Closes the sloping front of a welding table's tilting cradle against spatter and hands, and lets one cable through.

- Datum: the top plate's underside at the cradle's front; distances run down the slope.
- Two side plates, 20 mm thick, carry the cover on their front edges. The edges are 313 mm long and lean back 24.5° from the vertical. Each has M6 threads at 15, 145 and 265 mm, 415 mm from the centreline.
- A gear sector beside one side plate leaves 424 mm from the centreline.
- Cable: 17 mm, in a rubber grommet for a 40 mm hole, 50 mm down and 100 mm to the far side.
- The cradle tilts 137° about an axis 280 mm behind and 90 mm below the datum. Near the end of the tilt, the cover's lower part passes a fixed upright 241 mm behind that axis.
- The cradle's floor plate, 10 mm thick, ends 160 mm behind the datum, with its top 275 mm below it.
- 150 a year.

The cover only keeps things out, so thin sheet is enough: 2 mm DC01, laser-cut, bent once and painted, with a face of 846 x 278 mm. With no bends at its sides, it lies directly on the side plates' edges.

Its length is set by the tilt. A cover over the full 313 mm would swing its lower corner round at 248 mm from the axis and strike the upright at 241 mm. Ending at 280 mm, the corner passes at 234 mm, with 7 mm to spare. A flat cover would leave the last 33 mm of the slope open, with 48 mm between its lower edge and the floor plate, which a hand passes. So that edge has a lip, bent 35° inward, with a flat 44 mm long past the bend. It is 800 mm wide, to go between the side plates with 5 mm at each end. The lip ends 5 mm from the floor plate, and its bend too passes at 234 mm from the axis. It reaches 26 mm in, so the cover goes straight on for its last 26 mm; a stop on the gear sector, in front of the cover, leaves room for 35 mm.

At the top it starts 2 mm below the plate, so it never binds there. The sides end 423 mm from the centreline, 1 mm clear of the sector's back.

Six 6.6 mm holes match the M6 threads and give a little play for a welded cradle. The 40 mm hole takes the grommet, which keeps the sheet's edge off the cable.

CAD program (CadQuery, mm):

```python
"""Front cover."""

import cadquery as cq

SKIM = 1
CRADLE_Y = 425
CHEEK_T = 20
FRONT_T, FRONT_L, FRONT_SCREWS = 2, 280, (15, 145, 265)
FRONT_HOLES = [(s, y * (CRADLE_Y - CHEEK_T / 2)) for s in FRONT_SCREWS for y in (-1, 1)]
GROMMET_AT = (50, 100)
GROMMET_HOLE = 40
LIP_L, LIP_W, LIP_BEND, LIP_R = 44, 800, 35, 2  # flat past the bend, width, angle, inside radius

cover = (
    cq.Workplane("XY", origin=(2, 2 * SKIM - CRADLE_Y, 0))
    .box(FRONT_L - 2, 2 * (CRADLE_Y - 2 * SKIM), FRONT_T, centered=False)
    .faces(">Z")
    .workplane(origin=(0, 0, 0))
    .pushPoints(FRONT_HOLES)
    .hole(6.6)
    .pushPoints([GROMMET_AT])
    .hole(GROMMET_HOLE)
)

# The lip keeps hands out above the floor plate: its bend, then its flat, turned about the bend's axis
bend = (
    cq.Workplane("YZ", origin=(FRONT_L, 0, FRONT_T / 2))
    .rect(LIP_W, FRONT_T)
    .revolve(LIP_BEND, (0, -LIP_R - FRONT_T / 2, 0), (1, -LIP_R - FRONT_T / 2, 0))
)
lip = (
    cq.Workplane("XY", origin=(FRONT_L, -LIP_W / 2, 0))
    .box(LIP_L, LIP_W, FRONT_T, centered=False)
    .rotate((FRONT_L, 0, -LIP_R), (FRONT_L, 1, -LIP_R), LIP_BEND)
)
cover = cover.union(bend).union(lip)

result = cover
```
